This is the dark face of an open wall clock. It should look like wet paint running down, with bare wall visible below. Positions are from the shaft's centre.

- It is carried by a hoop of 6 mm steel rod, centreline radius 260 mm, which should stay visible in front of it.
- A clock movement hangs on it from behind. The case is 55.6 mm square, centred on the shaft, and must be hidden from straight ahead.
- The movement's fixed bush is 7.9 mm across. Washers and nut leave room for 3.8 mm of dial.
- A steel bar will be welded across the back, 31 to 33 mm above the centre, to take a 20 N push at the movement.
- Mass 1 kg at most.
- Dry room; 2,000 a year in small batches.

With a bar taking the push, the dial can be thin: 0.8 mm cold-rolled steel, about 0.8 kg. Steel welds to the rod and the bar. Laser cutting follows the free outline without a die.

The rim has a radius of 260.5 mm, so it just passes the crown of the rod from behind and leaves 2.5 mm of rod bare for short fillet welds. It follows the hoop for 202 degrees, over the top.

Below, smooth curves run level at each crest and tip, as liquid does. Under the shaft the edge stays at least 28.5 mm below centre, and the case ends at 27.8. The long left drip runs on to the rod and can be welded there. The long right one stops about 8 mm short and is easily bent, which I accept for the look.

The shaft hole is 8.4 mm, which leaves room for powder coating around the bush.

CAD program (OpenSCAD, mm):

```openscad
// Dial.

$fn = 96;

INNER_D = 526;
DIAL_T = 0.8;
WELD_LAND = 2.5;  // rod left bare beside the rim for its fillet welds
DIAL_R = INNER_D / 2 - WELD_LAND;
DIAL_HOLE_D = 8.4;  // takes the movement's 5/16-32 bush after coating
DRIP_ENDS = [190, 348];  // degrees round the rim where the dripping edge starts and ends
DRIPS = [  // from left to right; each curve runs on to a crest or tip, where the edge lies level
    [[-251, -45.5], [-243, -44.5], [-237, -36], [-231, -32]],
    // first drip, and the stub beside it
    [[-225, -39], [-225, -53], [-227, -75], [-223, -83.5], [-219, -76], [-219, -58], [-218, -37], [-210, -28]],
    [[-205, -34], [-203, -43], [-200.5, -47], [-198, -42], [-198, -28], [-199.5, -17], [-197, -5], [-196, 2], [-194, 4.5]],
    // long left drip; its tip runs on behind the ring and is welded there
    [[-189, -2], [-185, -15], [-180, -26], [-179.5, -38], [-178, -53], [-171.5, -73], [-174, -91], [-177, -109],
     [-173.5, -127], [-172, -141], [-177, -158], [-178, -176], [-177, -191], [-170, -198]],
    [[-164, -194], [-161, -184], [-163.5, -162], [-165, -139], [-159.5, -117], [-162, -94], [-163, -76], [-164, -62], [-161, -46],
     [-153, -38], [-145, -36], [-141, -28], [-136, -26]],
    [[-131, -29], [-126, -33.5], [-118, -30], [-113, -24], [-106, -18], [-103, -11.5]],
    // pair of drips
    [[-98.5, -16], [-97, -30], [-92, -39], [-82, -43], [-76, -50], [-78, -61], [-81, -75], [-79, -87], [-74.5, -93]],
    [[-70, -87], [-69.5, -75], [-72, -62], [-71.5, -46], [-69, -42]],
    [[-64, -47], [-61, -59], [-63.5, -86], [-63, -106], [-66, -120], [-61, -128.5]],
    [[-55, -122], [-53, -111], [-57, -94], [-54, -78], [-52, -62], [-56, -46], [-57, -37], [-51, -32]],
    // apron that hides the movement, with its small drip
    [[-44, -37], [-38, -45], [-30, -48.5], [-25.5, -42], [-24.5, -31], [-19, -28.5]],
    [[-9.5, -33], [1, -28.5]],
    [[6, -35], [4.5, -49], [8.5, -58], [11, -50], [9, -37], [11, -30], [17, -28.5]],
    [[27, -28.5], [30, -22], [32, -6], [39, 5]],
    // wavy drip
    [[48, -2], [57, -1], [63, -7], [62, -23], [66, -38], [60, -57], [62, -66], [67, -71]],
    [[69.5, -66], [69, -55], [73, -37], [69.5, -18], [74, -11]],
    // teardrop
    [[83, -16], [87, -28], [92, -38], [100, -40], [103, -50], [98.5, -74], [101, -82], [106.5, -85.5]],
    [[110.5, -79], [107.5, -60], [106.5, -45], [109, -36], [115, -29], [119, -16], [126, -13], [133, -12]],
    // lobe and long right drip
    [[138, -21], [136, -36], [141, -56], [149, -61.5], [156, -58.5], [161, -53]],
    [[166, -60], [168, -81], [162, -102], [168, -122], [168, -145], [170, -167], [176, -175]],
    [[181, -168], [182.5, -148], [175, -118], [172.5, -97], [178.5, -67], [176, -50], [173, -35], [180, -29]],
    // ripples out to the ring
    [[189, -36.5], [197, -36], [204, -47], [213, -51], [222, -46.5], [230, -43.5]],
    [[237, -53], [243, -60], [249, -55], [253, -53]],
];

LEVEL = [1, 0];  // tangent at both ends of each curve
CURVE_STEPS = 16;  // facets between neighbouring points of a curve
RIM_STEP = 0.5;  // degrees per facet of the rim

function on_rim(angle) = DIAL_R * [cos(angle), sin(angle)];

// Tangents at the points p of a cubic spline with continuous curvature,
// from point i - 1 on; c and u carry the elimination forward.
function tangents(p, i = 1, c = 0, u = LEVEL) =
    i == len(p) - 1 ? [u - c * LEVEL, LEVEL] :
    let (
        before = p[i] - p[i - 1],
        after = p[i + 1] - p[i],
        a = 1 / norm(before),
        b = 1 / norm(after),
        d = 2 * (a + b) - a * c,
        rest = tangents(p, i + 1, b / d, (3 * (a * a * before + b * b * after) - a * u) / d)
    )
    concat([u - c * rest[0]], rest);

// Points along the spline through p, without its first point
function spline(p) =
    let (m = tangents(p))
    [for (i = [0 : len(p) - 2], step = [1 : CURVE_STEPS])
        let (t = step / CURVE_STEPS, s = 1 - t, h = norm(p[i + 1] - p[i]))
        s * s * ((1 + 2 * t) * p[i] + h * t * m[i])
        + t * t * ((1 + 2 * s) * p[i + 1] - h * s * m[i + 1])];

left = on_rim(DRIP_ENDS[0]);

dripping_edge = [
    for (i = [0 : len(DRIPS) - 1])
        let (start = i == 0 ? left : DRIPS[i - 1][len(DRIPS[i - 1]) - 1])
        each spline(concat([start], DRIPS[i]))
];

rim = [for (angle = [DRIP_ENDS[1] : RIM_STEP : DRIP_ENDS[0] + 360]) on_rim(angle)];

module profile() {
    difference() {
        polygon(concat(dripping_edge, rim));
        circle(d = DIAL_HOLE_D);
    }
}

linear_extrude(height = DIAL_T) profile();
```
